Each front caster of a 490 kg outdoor robot swivels about an upright stem. This piece houses the swivel's bearings at the end of a steel beam.

Heights are above the ground, on the swivel's axis.

- Bearings: two taper rollers 30205 (25 x 52 x 16.25), back to back, at z = 356 to 372.25 and 443.75 to 460. Their outer rings are pressed in.
- Seal: 52 mm outside, 7 mm thick, pressed in from below with its lower face at z = 347.5.
- Top: a felt ring, 54 by 61 mm, lies on the upper end at z = 460 under a cap.
- Beam: welded on between z = 382 and 436, its plates cut to suit.
- Worst load, wheel against a kerb: 2.5 kN rearward and 0.9 kN upward, both at z = 152, 68 mm behind the swivel's axis.
- Mud and hosing.
- 2,000 a year.

Taken at the bearings' middles, 88 mm apart, the kerb puts (2.5 x 212 + 0.9 x 68) / 88 = 6.7 kN on the upper one and 9.2 kN on the lower. Both outer rings need a full seat and a square shoulder, so the piece is turned in S235, which welds readily to the beam.

A seat is bored in each end to 51.96 mm, a 0.04 mm press. The upper one is as deep as its bearing. The lower one is 25.25 mm deep and takes the seal in the same bore. Between them the bore drops to 45 mm, which leaves shoulders 3.5 mm high.

The outside is 62 mm, just enough to carry the felt ring, with 5 mm of wall at the seats. The beam's welds fall on the 8.5 mm wall in the middle and miss both seats, by 10 mm below and 8 mm above, so weld shrinkage disturbs them less. The ends have 0.5 mm chamfers.

The part in build123d (millimetres):

```python
"""Stem tube."""

import math
from build123d import *

STEM_TUBE_D = 62
STEM_TUBE_Z = (347, 460)
STEM_BEARING_Z = (356, 443.75)
CUP_PRESS = 0.04


def rounded_path(corners, closed=True):
    """Lines and tangent arcs through (point, radius) corners."""
    turns = []
    for k, (p, r) in enumerate(corners):
        if not r or not closed and k in (0, len(corners) - 1):
            turns.append((p, None, p))
            continue
        back, on = (corners[k - 1][0] - p).normalized(), (corners[(k + 1) % len(corners)][0] - p).normalized()
        half = math.radians(back.get_angle(on)) / 2
        turns.append((p + back * (r / math.tan(half)), p + (back + on).normalized() * (r / math.sin(half) - r), p + on * (r / math.tan(half))))
    edges = []
    for k, (a, middle, b) in enumerate(turns):
        if middle is not None:
            edges.append(Edge.make_three_point_arc(a, middle, b))
        if (closed or k < len(turns) - 1) and (turns[(k + 1) % len(turns)][0] - b).length > 1e-6:
            edges.append(Edge.make_line(b, turns[(k + 1) % len(turns)][0]))
    return Wire(edges)


def turning(corners):
    """1 if the corners run anticlockwise, else -1."""
    return math.copysign(1, sum(a[0] * b[1] - a[1] * b[0] for a, b in zip(corners, [*corners[1:], corners[0]])))


def outline(corners):
    """A face through corners (u, v) or (u, v, radius)."""
    return Face(rounded_path([(Vector(*p[:2]), p[2] if len(p) > 2 else 0) for p in corners[::int(turning(corners))]]))


def round_piece(profile):
    """A turned piece from its (radius, z) corners."""
    with BuildPart() as piece:
        with BuildSketch(Plane.XZ):
            add(outline(profile))
        revolve(axis=Axis.Z)
    return piece.part


(low, high), (lower, upper), r, seat = STEM_TUBE_Z, STEM_BEARING_Z, STEM_TUBE_D / 2, 26 - CUP_PRESS / 2

result = round_piece([(26.5, low), (r - 0.5, low), (r, low + 0.5), (r, high - 0.5), (r - 0.5, high), (26.5, high), (seat, high - 0.5), (seat, upper), (22.5, upper),
                    (22.5, lower + 16.25), (seat, lower + 16.25), (seat, low + 0.5)])
```
